This fitting joins a landing leg, a 25 mm tube, to the side beam of a cargo drone; 600 are needed a year. Its datum is the point where the leg's axis meets the beam's underside: seen from outboard, the aircraft's middle lies to the right, the leg runs down to the left at 21 degrees and leans outboard by 9, and the beam's outer face stands 9.8 mm outboard, with M6 fixing points 27.3 mm to the right, 21 and 39 mm up. Above the underside, a frame corner blocks the way from 5.7 mm to the left, and from 20 mm outboard of the beam's face the arm's hinge reaches back to 21 mm to the right; a hard landing sends 1.7 kN up the leg, and a mechanic must be able to free the leg with a straight key while the arms stay on.

The landing load should press on the beam and not hang on screws. The socket's head therefore bears flat under the beam, and the leg ends on a shoulder 22 mm down its axis from the datum.

The compound angle makes it a milled piece, of 6061-T6. A sleeve takes the leg over 46 mm, with 3 mm of wall; a 2 mm slit in its lower 28.5 mm and one M4 screw close it there. The slit is cut by an 80 mm saw with its axis 48 mm from the leg's, which passes 18 mm outside the lug; its arbor, with a 22 mm bore and a collar, needs about 17 mm. To cut about as deep, a 63 mm saw's axis would pass only 9 mm outside the lug, and its arbor, with a 16 mm bore, needs about 13 mm.

An ear 12 mm thick lies on the beam's outer face and takes two M6 screws from outboard, where a straight key reaches them. It leans with the leg and is cut off 1 mm short of the frame corner. The lean and the ear's place make the piece handed.

The model, in build123d:

```python
"""Leg socket B."""

import math
from build123d import *

ARM_Z = 635
SLIT_W = 2
BEAM_W = 40
BEAM_H = 60
BEAM_X = 172
BEAM_END = 215
BEAM_OUT = BEAM_X + BEAM_W / 2
LEG_LEAN = 9
LEG_RAKE = 21
SKID_X, SKID_Z, SKID_CORNER = 275, 19, 437  # SKID_CORNER: where leg and skid would meet
LEG_CLAMP_R, LEG_SEAT_D, LEG_LUG_W, LEG_LUG_OUT, LEG_PINCH = 15.5, 25.1, 14, 30, 24
LEG_SAW, LEG_SAW_OUT = 80, 48  # the saw's diameter, and its axis from the leg's, so that its arbor's collar clears the lug
LEG_TOP, LEG_SLEEVE, LEG_SOCKET_PINCH, LEG_EAR_X = 22, 68, -60, 204
LEG_SCREWS, LEG_EAR_Y, LEG_EAR_TOP = [(182, -9), (182, 9)], 174, 26  # beside the arm's hinge, where a straight key reaches them
CLEAR = {3: 3.4, 4: 4.5, 5: 5.5, 6: 6.6, 8: 9.0}
X, Y, Z = Vector(1, 0, 0), Vector(0, 1, 0), Vector(0, 0, 1)
UP = (Align.CENTER, Align.CENTER, Align.MIN)


def sin(degrees):
    return math.sin(math.radians(degrees))


def cos(degrees):
    return math.cos(math.radians(degrees))


def at(frame, *point):
    return (frame * Pos(*point)).position


def way(frame, direction):
    return at(frame, *direction) - frame.position


LEG_WAY = Vector(-sin(LEG_LEAN) * cos(LEG_RAKE), -sin(LEG_RAKE), cos(LEG_LEAN) * cos(LEG_RAKE))


def on_leg(z):
    """The frame on the leg's axis at that height over the floor: its z runs up the leg, its x points outward."""
    return Plane(Vector(SKID_X, SKID_CORNER, SKID_Z) + LEG_WAY * ((z - SKID_Z) / LEG_WAY.Z), x_dir=X - LEG_WAY * LEG_WAY.X, z_dir=LEG_WAY).location


LEG_HEAD = on_leg(ARM_Z - BEAM_H / 2)


def round_off(radius, *points):
    """Rounds the corners of the sketch that lie nearest to the points."""
    fillet([min(vertices(), key=lambda v: math.dist((v.X, v.Y), p)) for p in points], radius)


def outline(*corners, mode=Mode.ADD):
    """A polygon in the sketch; a third number is that corner's radius."""
    points = [c[:2] for c in corners]
    if sum(a[0] * b[1] - a[1] * b[0] for a, b in zip(points, points[1:] + points[:1])) < 0:
        points.reverse()
    Polygon(*points, align=None, mode=mode)
    for radius in sorted({c[2] for c in corners if len(c) > 2}):
        round_off(radius, *[c[:2] for c in corners if c[2:] == (radius,)])


def slab(xs, ys, zs, mode=Mode.ADD):
    with Locations((sum(xs) / 2, sum(ys) / 2, sum(zs) / 2)):
        Box(abs(xs[1] - xs[0]), abs(ys[1] - ys[0]), abs(zs[1] - zs[0]), mode=mode)


def rod(d, length, along, *points, mode=Mode.ADD):
    with Locations(*[Plane(p, z_dir=along).location for p in points]):
        Cylinder(d / 2, length, align=UP, mode=mode)


def drill(d, depth, along, *points):
    rod(d, depth, along, *points, mode=Mode.SUBTRACT)


def seat(d, depth, along, *points, lead=0.6):
    """A bore with a lead-in chamfer."""
    drill(d, depth, along, *points)
    with Locations(*[Plane(p, z_dir=along).location for p in points]):
        Cone(d / 2 + lead, d / 2, lead, align=UP, mode=Mode.SUBTRACT)


def pinch(width, along, *points):
    """M4 across a slit lug: clear in the near half, tapped in the far one. The points lie in the slit."""
    drill(CLEAR[4], width / 2, -along, *points)
    drill(4, width / 2, along, *points)


def keeled(radius, keels, blend):
    """A sleeve's section: a disc with keels (reach along the sketch's x, width), blended in."""
    with BuildSketch() as section:
        Circle(radius)
        for reach, width in keels:
            with Locations((reach / 2, 0)):
                Rectangle(abs(reach), width)
        round_off(blend, *[(math.copysign(math.sqrt(radius ** 2 - width ** 2 / 4), reach), side * width / 2) for reach, width in keels for side in (-1, 1)])
    return section.sketch


def saw_cut(saw, start, end):
    """What a slitting saw takes on its way from start to end."""
    with BuildSketch() as cut:
        SlotCenterPoint(((start[0] + end[0]) / 2, (start[1] + end[1]) / 2), end, saw)
    return cut.sketch


def leg_socket():
    """In the leg's frame. The sleeve takes the leg; the head bears under the side beam and its ear lies on the beam's outside."""
    world, r, under = LEG_HEAD.inverse(), LEG_CLAMP_R, LEG_HEAD.position.Z
    half = r / way(LEG_HEAD, Y).Y
    flank = lambda side, z: (on_leg(z).position.Y + side * half, z)  # the head's two flanks, seen from the side
    top, turn = ARM_Z + LEG_EAR_TOP, under + (BEAM_END - 1 - half - LEG_HEAD.position.Y) * LEG_WAY.Z / LEG_WAY.Y
    with BuildSketch() as ear:
        outline(flank(-1, under - 12), (*flank(-1, under - 2), 7), (LEG_EAR_Y, ARM_Z - 16, 7), (LEG_EAR_Y, top, r), (*flank(1, top), r), flank(1, turn), (BEAM_END - 1, under - 12))
    with BuildPart() as part:
        extrude(Plane.XY.offset(-LEG_SLEEVE) * keeled(r, [(-LEG_LUG_OUT, LEG_LUG_W)], 6.5), amount=LEG_SLEEVE - LEG_TOP - 2)
        slab((-r - 1, 32), (-r, r), (-LEG_TOP - 2, 70))
        with BuildSketch(Plane.XZ):
            outline((-LEG_LUG_OUT, -LEG_SLEEVE), (40, -LEG_SLEEVE), (40, 80), (-r - 1, 80), (-r - 1, -40, 5.5), (-LEG_LUG_OUT, -52, 3))
        extrude(amount=r, both=True, mode=Mode.INTERSECT)
        with Locations(world):
            slab((100, 300), (100, 300), (under, 800), Mode.SUBTRACT)
        with BuildPart(mode=Mode.SUBTRACT):  # the ear's flat outside
            slab((0, 60), (-r, r), (-LEG_TOP - 2, 90))
            with Locations(world):
                slab((LEG_EAR_X, 300), (100, 300), (500, 800), Mode.INTERSECT)
        extrude(world * (Plane.YZ.offset(BEAM_OUT) * ear.sketch), amount=LEG_EAR_X - BEAM_OUT, dir=way(world, X))
        seat(LEG_SEAT_D, LEG_SLEEVE - LEG_TOP, Z, (0, 0, -LEG_SLEEVE))
        extrude(Plane.XZ * saw_cut(LEG_SAW, (-LEG_SAW_OUT, -LEG_SLEEVE + 10), (-LEG_SAW_OUT, -LEG_SLEEVE - LEG_SAW)), amount=SLIT_W / 2, both=True, mode=Mode.SUBTRACT)
        pinch(LEG_LUG_W, -Y, (-LEG_PINCH, 0, LEG_SOCKET_PINCH))
        drill(CLEAR[6], 20, way(world, -X), *[at(world, LEG_EAR_X, y, ARM_Z + z) for y, z in LEG_SCREWS])
    return part.part


result = mirror(leg_socket(), Plane.XZ)
```
